This leg carries the tail wheel of a toy robot and swivels under its tail. Heights are from the floor.
- Bearing, upright: bore 6.2 mm from 45.9 to 49.8 mm, bore 4.6 mm from 75.7 to 77.2 mm, open space 6.4 mm wide above that, and a flat roof at 80.2 mm. Between the bores the space is 6.4 mm wide.
- Wheel: radius 19 mm, bore 8.3 mm. It runs on the leg and should roll on the swivel's centre line. Its bore starts 3 mm from that line on the blade's side and ends 4.5 mm beyond it, at a 2 mm web with a 6.5 mm hole for the pin's shank.
- A snap pin keeps the wheel on: shank 6 × 2.4 mm, neck 4.6 × 1.6 mm, barb 5.4 mm.
- Load: up to 1 N. Bearing friction is up to 2.2 N mm per newton, and floor friction may be as low as 0.3; the wheel must still follow.
- A child pushes the leg in by hand, and it stays in when lifted.
- 50,000 a year.

The trail comes first. At 16 mm, floor friction turns the leg with 0.3 × 16 = 4.8 N mm per newton, over twice what the bearing resists.

The leg is one ABS moulding. A 2.7 mm blade runs down beside the wheel, offset so that the wheel stays on the centre line. An 8 mm stub carries the wheel. It is hollow, with a 1.5 mm end wall that the pin snaps behind.

The spindle is 6 mm in the lower bore and 4.4 mm in the upper. Its tip bears on the roof with a face only 2.4 mm across. A 5.3 mm barb under the tip catches above the upper bore, and a slit 9 mm long lets it spring. The slit lies in the plane of the trail, so the load bends the prongs edgewise. Grooves on both sides keep the thick lower spindle from sinking.

The part in CadQuery (millimetres):

```python
"""Castor leg. The spindle stands on Y and snaps into its bearing; the leg is cranked, so that the wheel trails on the middle line."""

from math import radians, tan
import cadquery as cq

BOARD = 2
WALL = 1.5  # of the mouldings
DRAFT, RIB_DRAFT, BOSS_DRAFT = 1, 0.55, 0.7  # degrees
LEAD_IN = 0.3
OVER = 0.05  # a round barb is drawn this much larger than the oval that it is trimmed to
SOCKET_D = 4.7
BARB_LAND = 0.3
SLIT_W = 1.4
SHELF_Z = (47.3, 80.8)
AXLE_GROOVE = 1.4
AXLE_WEB = 2.6
TAIL_WHEEL_R = 19
STUB_D = 8
STUB_BORE = 5.8
STUB_END = 4.3
TRAIL = 16
LEG_BACK, LEG_T, LEG_W, CROWN_W, CROWN_FOOT, CROWN_TOP = -7, 2.7, 12, 10.4, 41.5, 45.3
CROWN_FALL = 0.6
CASTOR_BEARING_OUT = 0.4
SPINDLE_D = 6
SPINDLE_TIP_D = 4.4
SPINDLE_CONE = (51, 66)
SPINDLE_BARB_D, SPINDLE_BARB_L, SPINDLE_SLIT_L, PIVOT_FACE_D = 5.3, 2.6, 9, 2.4
CASTOR_BEARING_FOOT, CASTOR_BEARING_TOP = SHELF_Z[0] - BOARD / 2 - CASTOR_BEARING_OUT, SHELF_Z[1] + BOARD / 2 + CASTOR_BEARING_OUT
SPINDLE_TOP = CASTOR_BEARING_TOP - BOARD  # the tail's weight rests on its tip


def turned(points):
    """A solid of revolution about Z from its section (radius, z)."""
    return cq.Workplane("XZ").polyline(points).close().revolve(360, (0, 0, 0), (0, 1, 0))


def peg(at, diameter, start, end, draft=BOSS_DRAFT):
    """A boss or a core pin along Z that has this diameter at start and thins toward end."""
    tip = diameter / 2 - abs(end - start) * tan(radians(draft))
    return turned([(0, start), (diameter / 2, start), (tip, end), (0, end)]).translate((*at, 0))


def rib(x0, x1, y0, y1, start, end, draft=RIB_DRAFT):
    """A rib or a core blade along Z that has these sizes at start and thins toward end."""
    less = 2 * abs(end - start) * tan(radians(draft))
    return (
        cq.Workplane("XY", origin=((x0 + x1) / 2, (y0 + y1) / 2, start))
        .rect(abs(x1 - x0), abs(y1 - y0))
        .workplane(offset=end - start)
        .rect(abs(x1 - x0) - less, abs(y1 - y0) - less)
        .loft(ruled=True)
    )


def socket(at, face):
    """The hole that a pin snaps into, through a wall whose outside lies at Z = face."""
    r = SOCKET_D / 2
    return turned([(0, 0.2), (r + LEAD_IN + 0.2, 0.2), (r, -LEAD_IN), (r, -WALL - 0.3), (0, -WALL - 0.3)]).translate((*at, face))


def barb_trim(stem, barb, start, end):
    """What lies outside an oval barb, which passes its hole all round once the prongs have sprung along Y."""
    return (
        cq.Workplane("XY", origin=(0, 0, start))
        .circle(barb)
        .ellipse(stem / 2 + OVER, barb / 2)
        .extrude(end - start)
    )


def spindle_slit():
    """Along Y. It lies in the plane of the trail, so the tail's weight bends the prongs edgewise."""
    return rib(-SPINDLE_D / 2, SPINDLE_D / 2, -SLIT_W / 2, SLIT_W / 2, SPINDLE_TOP + 0.1, SPINDLE_TOP - SPINDLE_SLIT_L).rotate(*upright)


stub, face, half = (TRAIL, TAIL_WHEEL_R), LEG_BACK + LEG_T, LEG_W / 2
heel, r, tip = CROWN_TOP - CROWN_FALL, SPINDLE_D / 2, SPINDLE_TIP_D / 2
barb, peak, upright = SPINDLE_TOP - SPINDLE_BARB_L, SPINDLE_BARB_D / 2 + OVER, ((0, 0, 0), (1, 0, 0), -90)

# the crown, just clear of the bearing's foot
plan = (
    cq.Workplane("XZ")
    .polyline([
        (CROWN_W / 2 + 0.2, LEG_BACK), (CROWN_W / 2, CROWN_W / 2),
        (-CROWN_W / 2, CROWN_W / 2), (-CROWN_W / 2 - 0.2, LEG_BACK),
    ])
    .close()
    .extrude(-SPINDLE_TOP)
    .edges("|Y and >Z")
    .fillet(CROWN_W / 2 - 0.3)
)
part = (
    cq.Workplane("YZ")
    .polyline([(CROWN_FOOT, LEG_BACK), (heel, LEG_BACK), (CROWN_TOP, 0), (CROWN_TOP - 0.2, half), (CROWN_FOOT + 0.3, half)])
    .close()
    .extrude(half, both=True)
    .intersect(plan)
)

# the leg and the wheel's hollow stub
foot = TAIL_WHEEL_R - half
leg = (
    cq.Workplane("XY", origin=(0, 0, LEG_BACK))
    .polyline([
        (-half, heel), (-half, CROWN_FOOT - 4), (TRAIL - half + 2, foot),
        (TRAIL + half, foot), (TRAIL + half, TAIL_WHEEL_R + 3), (half, heel),
    ])
    .close()
    .extrude(LEG_T)
    .edges("|Z")
    .filter(lambda e: foot + 1 < e.Center().y < CROWN_FOOT)
    .fillet(6)
    .edges("|Z and <Y")
    .fillet(half - 1)
)
part = (
    part.union(leg)
    .union(peg(stub, STUB_D, face, STUB_END))
    .cut(peg(stub, STUB_BORE, LEG_BACK, STUB_END - WALL))
    .cut(socket(stub, STUB_END))
)

# the spindle, grooved to keep its walls even; its split tip is both catch and thrust pivot
spindle = turned([
    (0, heel - 0.5), (r, heel - 0.5), (r, SPINDLE_CONE[0]), (tip, SPINDLE_CONE[1]), (tip, barb), (peak, barb), (peak, barb + BARB_LAND),
    (tip - 0.2, SPINDLE_TOP - 0.6), (PIVOT_FACE_D / 2, SPINDLE_TOP), (0, SPINDLE_TOP),
]).rotate(*upright)
part = (
    part.union(spindle)
    .cut(barb_trim(SPINDLE_TIP_D, SPINDLE_BARB_D, barb, SPINDLE_TOP).rotate(*upright))
    .cut(spindle_slit())
)
for way in (-1, 1):
    part = part.cut(rib(-AXLE_GROOVE / 2, AXLE_GROOVE / 2, CASTOR_BEARING_FOOT + 1, SPINDLE_CONE[1], way * (r + 0.5), way * AXLE_WEB / 2, DRAFT))

result = part
```
